An underwater arm has a bend drive in a round drum, and this cover closes the drum's open end. It comes off for service.

- Datum: the drum's end face, 40 mm across, with a 32 mm bore that is smooth for 5.5 mm and has a 0.3 mm chamfer at its mouth.
- The face has seven M1.6 threads, 3.7 mm deep, on a 35 mm circle at 0, 90, 135, 180, 225, 270 and 315 degrees.
- Wires inside come up to the datum face within a 26 mm circle and must not be pinched.
- Sea water at 30 bar outside, air inside. It must stay tight on deck too, with no pressure to help.
- It may stand out 3.5 mm at most, with nothing proud that could snag a line.
- 200 a year.

The sea pushes this cover onto its seat, so the screws only have to hold it on deck. The plate is what needs sizing. I turn it from 6061-T6 bar and hard anodise it.

The web is 2 mm thick over a 28.6 mm recess. Taken as a plain 2 mm plate, freely supported at 32.6 mm, where the chamfer at the bore's mouth ends, it sees 1.24 x 3 x 16.3² / 2² = 247 MPa, against a yield of about 276; the thicker rim lowers that. The recess goes 0.5 mm above the drum's face, which keeps the web off the wires.

A 31.96 mm spigot, 2.7 mm long, centres the cover and carries a 1 mm O-ring in a groove 1.3 mm wide. The seal is radial, so it doesn't depend on screw tension.

The flange is 2.5 mm thick. Screw seats 1.6 mm deep take M1.6 cap heads flush and leave 0.9 mm under them. A 0.7 mm chamfer takes the sharp edge off the rim.

The rim is flush with the drum and the O-ring grips the bore, so a plain flange would leave nothing to draw the cover off by for service. Two M2 threads therefore go right through the flange, on the 35 mm circle at 45 and 202.5 degrees, where the drum's face is plain. With the seven cover screws out, two M2 x 6 screws turned in there reach 3.5 mm below the flange and jack the 2.7 mm spigot clear of the bore. The threads lie outside the O-ring, so they can stay open to the sea.

The model, in build123d:

```python
"""Drum cover."""

import math
from collections import namedtuple
from build123d import *

EDGE = 0.3
DRUM_R = 20
PITCH = {1.6: 0.35, 2: 0.4, 3: 0.5, 4: 0.7, 6: 1, 10: 1}  # coarse pitches, but for M10, which is fine
SLIP = 0.04
GROOVE_W = 1.3
GROOVE_DEEP = 0.8
BandScrew = namedtuple("BandScrew", "d length head hole sink tapped")
LIGHT, HEAVY = BandScrew(1.6, 5, 3, 1.7, 3.5, 3.5), BandScrew(2, 6, 3.8, 2.2, 4, 4.3)  # countersunk screws, which this cover doesn't have; only the table of sinks below reads them
SINKS = {screw.hole: screw.sink for screw in (LIGHT, HEAVY)}
SMALL_CLEAR = 1.8
SMALL_SEAT = 3.3
ROOM_D = 32
COVER_T = 2.5
COVER_PCD, COVER_ANGLES, COVER_EDGE, COVER_SINK = 35, (0, 90, 135, 180, 225, 270, 315), 0.7, 1.6
COVER_SPIGOT, COVER_WEB, COVER_ROOM_D = 2.7, 2, 28.6
JACK_D, JACK_ANGLES = 2, (45, 202.5)  # threads for jacking the cover off, where the drum's face is plain
Profile = namedtuple("Profile", "top outside inside grooves threads", defaults=((), (), ()))
Groove = namedtuple("Groove", "mouth root top width vee", defaults=(False,))
Bore = namedtuple("Bore", "kind d depth places through", defaults=(False,))  # kind: drill, flat, sink, ream or tap
POINT = 0.3  # length of a drill's point, in diameters


def polar(r, angle):
    return r * math.cos(math.radians(angle)), r * math.sin(math.radians(angle))


def circle_of(r, angles, z, facing=1):
    """Places on a bolt circle, facing up or down."""
    return [Pos(*polar(r, a), z) * Rot(90 - 90 * facing, 0, 0) for a in angles]


def contour(profile, side):
    """(radius, z) from the top down, outside (1) or inside (-1). A land is (diameter, lower end, chamfer); a pair of diameters is a cone."""
    lands = (profile.outside if side > 0 else profile.inside) or [(0, profile.outside[-1][1])]
    radii = [(d[0] / 2, d[1] / 2) if isinstance(d, tuple) else (d / 2, d / 2) for d, *_ in lands]
    points, top = [], profile.top
    for k, (_, end, *edge) in enumerate(lands):
        before = side * (radii[k][0] - radii[k - 1][1]) if k else math.inf
        after = side * (radii[k][1] - radii[k + 1][0]) if k + 1 < len(lands) else math.inf
        for r, z, step, way in ((radii[k][0], top, before, -1), (radii[k][1], end, after, 1)):
            c = min(edge[0] if edge else EDGE, step, 0.45 * (top - end)) if r and radii[k][0] == radii[k][1] else 0
            points += [(r, z + way * c), (r - side * c, z)][::way] if c > 0.01 else [(r, z)]
        top = end
    return [p for k, p in enumerate(points) if not k or math.dist(p, points[k - 1]) > 1e-6]


def groove_section(groove):
    mouth = groove.mouth + math.copysign(0.02, groove.mouth - groove.root)
    with BuildSketch() as section:
        with Locations((groove.mouth / 2 if groove.vee else (mouth + groove.root) / 4, groove.top - groove.width / 2)):
            if groove.vee:
                RegularPolygon(groove.width / 2, 4)
            else:
                Rectangle(abs(mouth - groove.root) / 2, groove.width)
    return section.sketch


def half_section(profile):
    with BuildSketch(Plane.XZ) as section:
        Polygon(*contour(profile, -1), *contour(profile, 1)[::-1], align=None)
        for groove in profile.grooves:
            add(groove_section(groove), mode=Mode.SUBTRACT)
    return section.sketch


def revolved(section):
    with BuildPart() as part:
        revolve(section, Axis.Z)
    return part.part


def tap_drill(bore):
    """Diameter and depth of the hole under a thread."""
    return bore.d - PITCH[bore.d], bore.depth + 1.7 * PITCH[bore.d]


def drill(bores):
    """Cuts holes in the part that is being built. Each place's z points out of the work."""
    for bore in bores:
        lands = ([((SINKS[bore.d], bore.d), (bore.d - SINKS[bore.d]) / 2)] if bore.kind == "sink" else []) + [(bore.d, -bore.depth, 0)]
        if not bore.through and bore.kind != "flat":
            d, depth = tap_drill(bore) if bore.kind == "tap" else (bore.d, bore.depth)
            lands += [(d, -depth, 0)] * (bore.kind == "tap") + [((d, 0), -depth - POINT * d)]
        with BuildSketch(Plane.XZ, mode=Mode.PRIVATE) as section:
            points = contour(Profile(0, lands), 1)
            Polygon((0, 0), *[(0, points[-1][1])] * (points[-1][0] > 0), *points[::-1], align=None)
        tool = revolved(section.sketch)
        add([place * tool for place in bore.places], mode=Mode.SUBTRACT)


def seal_groove(bore, top):
    return Groove(bore, bore - 2 * GROOVE_DEEP, top, GROOVE_W)


def cover_holes(places):
    return [Bore("flat", SMALL_SEAT, COVER_SINK, places), Bore("drill", SMALL_CLEAR, COVER_T, places, True)]


COVER_GROOVE = seal_groove(ROOM_D, -0.6)
DRUM_COVER = Profile(COVER_T, [(2 * DRUM_R, 0.8, COVER_EDGE), (2 * DRUM_R, 0, 0.2), (ROOM_D - SLIP, -COVER_SPIGOT)],
                     [(0, COVER_T - COVER_WEB), (COVER_ROOM_D, -COVER_SPIGOT)], [COVER_GROOVE])
DRUM_COVER_HOLES = [*cover_holes(circle_of(COVER_PCD / 2, COVER_ANGLES, COVER_T)),
                    Bore("tap", JACK_D, COVER_T, circle_of(COVER_PCD / 2, JACK_ANGLES, COVER_T), True)]

with BuildPart() as cover:
    revolve(half_section(DRUM_COVER), Axis.Z)
    drill(DRUM_COVER_HOLES)

result = cover.part
```
